A survey boat's instrument mast is a crosswise wing on two legs, and this is the leg. Its foot plate lies on the hood's roof, centred 555 mm from the boat's centre line; the wing's flat underside is 421 mm above that plate, and the leg meets it 393 mm from the centre line. The wing's fore and aft edges are folded down 69 mm below that underside, 178 mm apart inside. Mast cables come up inside through a roof fitting with a 62 mm flange, set 25 mm forward of the leg's centre, and must leave near the top both inboard and outboard through grommets for 25 mm holes. Wing and instruments weigh about 20 kg; allow 5 g fore and aft, acting 0.53 m above the roof. It lives in salt spray, and both ends are welded. Twenty a year.

Cables decide this section. The leg's foot has to surround the 62 mm flange, so I take 150 x 80 mm box with a 4 mm wall, which is 72 mm wide inside. The long side lies fore and aft, where there is room for the flange's 25 mm offset.

Strength follows easily. The slam gives 20 × 49 × 0.53 = 520 Nm, or 260 Nm a leg; over a section modulus of 67,900 mm³ that is 3.8 MPa.

The leg moves inboard 162 mm over a height of 421 mm, a lean of 21°. Both ends are mitred to that angle and lie flat on foot plate and wing, and the leg is 451 mm long. Sawn 6061-T6 section needs no tooling. Two 25 mm holes, 60 mm below the top, pass the inboard and outboard walls for the grommets. At the top only the two 150 mm sides are welded, as the wing's folded edges stand 14 mm off the short ones and leave a torch no room; the moment there is a fifth of that at the foot, so two seams do. Paint goes on after the mast is welded, and sealant then closes the two short sides.

CAD program (CadQuery, mm):

```python
"""Mast leg, upright as sawn: z runs along it from the middle of its foot, x inboard."""

import math
import cadquery as cq

HOOD_Z = 1495
MAST_Z = 1930
MAST_T = 6
LEG_CHORD, LEG_W, LEG_WALL, LEG_SPLAY, FOOT_T = 150, 80, 4, 21, 8


def cos(degrees):
    return math.cos(math.radians(degrees))


def tan(degrees):
    return math.tan(math.radians(degrees))


def bar(width, height, radius, length):
    """Rounded bar along z, longer than length by twice the leg's width at each end."""
    return (
        cq.Workplane("XY")
        .workplane(offset=-2 * LEG_W)
        .rect(width, height)
        .extrude(length + 4 * LEG_W)
        .edges("|Z")
        .fillet(radius)
    )


LEG_L = (MAST_Z - MAST_T - HOOD_Z - FOOT_T) / cos(LEG_SPLAY)

tube = bar(LEG_W, LEG_CHORD, 2 * LEG_WALL, LEG_L).cut(
    bar(LEG_W - 2 * LEG_WALL, LEG_CHORD - 2 * LEG_WALL, LEG_WALL, LEG_L)
)

# Both ends are mitred about y by the splay
rise = LEG_W * tan(LEG_SPLAY)
mitres = (
    cq.Workplane("XZ")
    .polyline([(-LEG_W, -rise), (LEG_W, rise), (LEG_W, LEG_L + rise), (-LEG_W, LEG_L - rise)])
    .close()
    .extrude(LEG_CHORD, both=True)
)

# One hole through each wide side, near the top
cross_hole = (
    cq.Workplane("YZ", origin=(0, 0, LEG_L - 60))
    .circle(25 / 2)
    .extrude(LEG_W, both=True)
)

leg = tube.intersect(mitres).cut(cross_hole)

result = leg
```
